Ledge on the left of a slope mower's frame. It carries the fuel tank's tray and the foot of the engine hood.

- Datum: x forward, y left from the machine's middle, z up from the ground, in mm.
- It is welded on the frame side's top edge: z = 496, y = 192 to 200.
- The tray lies on it at z = 500. M6 screws come from above at (x, y) = (-195, 272), (-10, 272) and (-205, 208).
- The hood's side panel lies against it at y = 298, with M6 screws from outside at z = 481, x = -560, -400 and -240. No hand reaches behind any of the screws.
- It runs from x = -610 to the tray's front at x = 66.
- The engine's fins lean out at 45°, through y = 187 at z = 500, between x = -446 and -262, and rock on rubber. Keep 15 mm away.
- Load: 1 kN on the two outer tray screws, jolts included.
- Outdoors, oily and wet. 60 a year.

The tray needs a level seat and the hood an upright one, so a single angle does both: 4 mm S235, laser-cut and folded once. The top is 106 mm wide and covers the frame side's full 8 mm edge for welding. The lip hangs 30 mm down at y = 298.

The outer tray screws sit 72 mm outside the frame. 1 kN there bends the front 310 mm of the shelf with 72 N m. Its section modulus is 310 × 4² / 6 = 827 mm³, which gives 87 MPa and suits mild steel.

For the fins, a notch from x = -468 to -244 cuts the inner edge back to y = 217. That leaves at least 20 mm, and its corners are rounded to 15 mm.

Since nobody can hold a nut behind the sheet, all six screw points get 8.75 mm holes for pressed-in M6 nuts.

The part in CadQuery (millimetres):

```python
"""Shelf left."""

import cadquery as cq

PANEL_T = 2
CLINCH_HOLE = 8.75
FRAME_Y, FRAME_T = 200, 8
FRAME_IN = FRAME_Y - FRAME_T
SHELF_Z, SHELF_T, SHELF_X = 500, 4, (-610, 66)
FIN_ROOM_X = (-468, -244)
FIN_ROOM_Y = 217
TRAY_BOLTS = [(-195, 272), (-10, 272)]
FUEL_X = -64
FUEL_SIZE = (230, 500, 240)
STRAP_Y = 208
PAD_GAP = 11
HOOD_Y = 300
HOOD_IN = HOOD_Y - PANEL_T
SHELF_SCREWS = [(-560, 481), (-400, 481), (-240, 481)]
STRAP_FOOT_X = FUEL_X - FUEL_SIZE[0] / 2 - PAD_GAP - 28 + 13
SHELF_NUTS = [*TRAY_BOLTS, (STRAP_FOOT_X, STRAP_Y)]

FLANGE = 30
BEND_R = SHELF_T  # inside radius
BEND = BEND_R + SHELF_T

# Bent sheet, with its free corners rounded
shelf = (
    cq.Workplane("YZ", origin=(SHELF_X[0], 0, 0))
    .moveTo(FRAME_IN, SHELF_Z)
    .lineTo(HOOD_IN - BEND, SHELF_Z)
    .tangentArcPoint((HOOD_IN, SHELF_Z - BEND), relative=False)
    .lineTo(HOOD_IN, SHELF_Z - FLANGE)
    .lineTo(HOOD_IN - SHELF_T, SHELF_Z - FLANGE)
    .lineTo(HOOD_IN - SHELF_T, SHELF_Z - BEND)
    .tangentArcPoint((HOOD_IN - BEND, SHELF_Z - SHELF_T), relative=False)
    .lineTo(FRAME_IN, SHELF_Z - SHELF_T)
    .close()
    .extrude(SHELF_X[1] - SHELF_X[0])
    .edges("(|Z and <Y) or (|Y and <Z)")
    .fillet(3)
)

fin_room = (
    cq.Workplane("XY", origin=(FIN_ROOM_X[0], 0, SHELF_Z - SHELF_T))
    .box(FIN_ROOM_X[1] - FIN_ROOM_X[0], FIN_ROOM_Y, SHELF_T, centered=False)
    .edges("|Z")
    .fillet(15)
)

screw_holes = (
    cq.Workplane("XZ", origin=(0, HOOD_IN, 0))
    .pushPoints(SHELF_SCREWS)
    .circle(CLINCH_HOLE / 2)
    .extrude(SHELF_T)
)

nut_holes = (
    cq.Workplane("XY", origin=(0, 0, SHELF_Z))
    .pushPoints(SHELF_NUTS)
    .circle(CLINCH_HOLE / 2)
    .extrude(-SHELF_T)
)

result = shelf.cut(fin_room).cut(screw_holes).cut(nut_holes)
```
